To find its home position, a vertical slide needs something that interrupts a slotted optical sensor just before the top of its stroke. The slide's end face is 10 mm thick and has two M3 threads on its midline, 7 and 15 mm to one side of the sensor slot's middle plane. At the top of the stroke the light beam is 12 mm beyond that face; the slot is 5 mm wide, with its floor 6 mm to one side of the threads' line and its open edge 4 mm to the other. The slide runs at 320 mm/s, and 200 pieces a year are wanted.

Nothing loads this part but its own movement, so thin sheet will do. The screws lie beside the slot and the blade must stand square to the face, which makes it a simple angle.

I laser it from 1 mm stainless 304 and fold it once. Stainless needs no coating, so the blade keeps its thickness. One leg, 9 mm wide, lies on the slide's end with 3.4 mm holes for the two M3 screws. The other leg carries the blade out to 15 mm, so it cuts the beam 3 mm before the stroke ends and is still in it at the top.

In the 5 mm slot the 1 mm blade has 2 mm each side, so it needs no adjustment across. Its outer part narrows to 6.5 mm and keeps 1.5 mm from the slot's floor. The piece is tumbled to take off the laser burr.

The model, in FreeCAD:

```python
"""Z flag. The origin lies on the slide's end face, where the threads' midline crosses the middle plane of the sensor's slot.
-X is up, out of the face; the threads lie toward +Y and the slot's floor toward -Z."""

import math

import FreeCAD as App
import Part
from FreeCAD import Vector

THIN = 1
CLEARANCE = {3: 3.4, 4: 4.5, 5: 5.5, 6: 6.6, 8: 9, 10: 11}  # ISO 273 medium

drop = 0
knee = 9
reach = 15
length = 9


def bend(centre, radius, start, end):
    """A quarter arc round the fold, bulging toward +X and -Y."""
    middle = centre + Vector(1, -1, 0) * (radius * math.sqrt(0.5))
    return Part.Arc(start, middle, end).toShape()


# Sheet folded square, the length centred on the plane
low = -length / 2
half = THIN / 2
centre = Vector(-2 * THIN, 2 * THIN - half, low)

a = Vector(0, 20, low)
b = Vector(0, centre.y, low)
c = Vector(centre.x, -half, low)
d = Vector(-knee, -half, low)
e = Vector(-knee, half, low)
f = Vector(centre.x, half, low)
g = Vector(-THIN, centre.y, low)
h = Vector(-THIN, 20, low)

section = Part.Wire([
    Part.LineSegment(a, b).toShape(),
    bend(centre, 2 * THIN, b, c),
    Part.LineSegment(c, d).toShape(),
    Part.LineSegment(d, e).toShape(),
    Part.LineSegment(e, f).toShape(),
    bend(centre, THIN, f, g),
    Part.LineSegment(g, h).toShape(),
    Part.LineSegment(h, a).toShape(),
])
angle = Part.Face(section).extrude(Vector(0, 0, length))

# Tongue that enters the sensor's slot
tongue = Part.makeBox(reach + 5 - knee, THIN, 6.5, Vector(-reach, -half, -drop - 4.5))
angle = angle.fuse(tongue).removeSplitter()

# Clearance holes for the M3 screws
holes = [Part.makeCylinder(CLEARANCE[3] / 2, THIN + 2, Vector(-THIN - 1, v, 0), Vector(1, 0, 0)) for v in (7, 15)]
angle = angle.cut(holes)

result = angle
Part.show(result)
```
